- A diesel generator set has an engine door on each long side. This part damps the engine's noise at the door's inner face; the set's limit is 97 dB(A).
- Both doors are the same 2 mm steel panel, 492 x 839 mm. One is hinged on the right and the other on the left, so one hangs upside down.
- From the door's middle, with x toward the free edge:
  - latch body 74 x 94 mm at x 168, at mid-height, and key barrel 20 mm across at x 113, both 18 mm deep;
  - latch nuts M5 at x 125 and 209, 53 mm above and below mid-height;
  - hinge nuts M5 at x -186, 309 mm above and below, and at x -227, 10 mm to either side of those levels.
- The latch's cam turns 25 mm behind the inner face.
- The frame's seal covers the door's outer 13 mm.
- The nearest exhaust part is lagged, and about 75 mm away. The part must resist fire.
- Needed: 600 a year.

One shape has to fit a right-hand and a left-hand door. Latch and hinges lie symmetrically about mid-height, so I made the lining symmetrical too: turned upside down, it fits the other door with the same face glued to the steel.

It is flame-retardant foam, laser cut from 20 mm sheet, with no die to pay for at 600 a year. The cam turns at 25 mm, so it passes at least 5 mm above the foam. Thicker foam would absorb lower notes, but at 25 mm it would be level with the cam.

The outline is 444 x 791 mm, 24 mm inside the door's edge and so 11 mm clear of the seal. Three notches are cut into it:

- At the latch, 121 mm deep and 125 mm high. It clears the key barrel by 2 mm and the nuts by about 5 mm, and is open at the edge, where only a thin strip would have remained.
- At each hinge, 50 mm deep and 66 mm high, ending 14 mm past the middle of the inner nut.

CAD program (OpenSCAD, mm):

```openscad
// Engine door lining. The origin is the middle of the door's outer face, 2 mm outside the inner face; x points to the free edge, y inward.

$fn = 96;

SKID_H = 300;
SHEET = 2;
LINTEL_Z = 1147;
ENGINE_BAY = [-8, 492];
DOOR_LINING = 20;
LINING_EDGE = 24;
DOOR_GAP = 4;
BAY_H = LINTEL_Z - SKID_H;
HINGE_SPAN = 618;  // upper from lower hinge
LEAF_H = 66;
STRAP_L = 74;
LATCH_IN = 78;  // middle of the dish from the door's free edge
LATCH_H = 125;
KEY_BARREL_D = 20;
KEY_CAP_X = -55;

width = ENGINE_BAY[1] - ENGINE_BAY[0] - 2 * DOOR_GAP;

module lining_profile() {
    difference() {
        square([width - 2 * LINING_EDGE, BAY_H - 2 * (DOOR_GAP + LINING_EDGE)], center = true);

        // latch
        translate([width / 2 - LATCH_IN, 0])
            square([KEY_BARREL_D - 2 * KEY_CAP_X + 4, LATCH_H], center = true);

        // hinges
        for (k = [-1, 1])
            translate([-width / 2, k * HINGE_SPAN / 2])
                square([2 * STRAP_L, LEAF_H], center = true);
    }
}

module engine_door_lining() {
    translate([0, SHEET + DOOR_LINING, 0])
        rotate([90, 0, 0])
            linear_extrude(height = DOOR_LINING)
                lining_profile();
}

engine_door_lining();
```
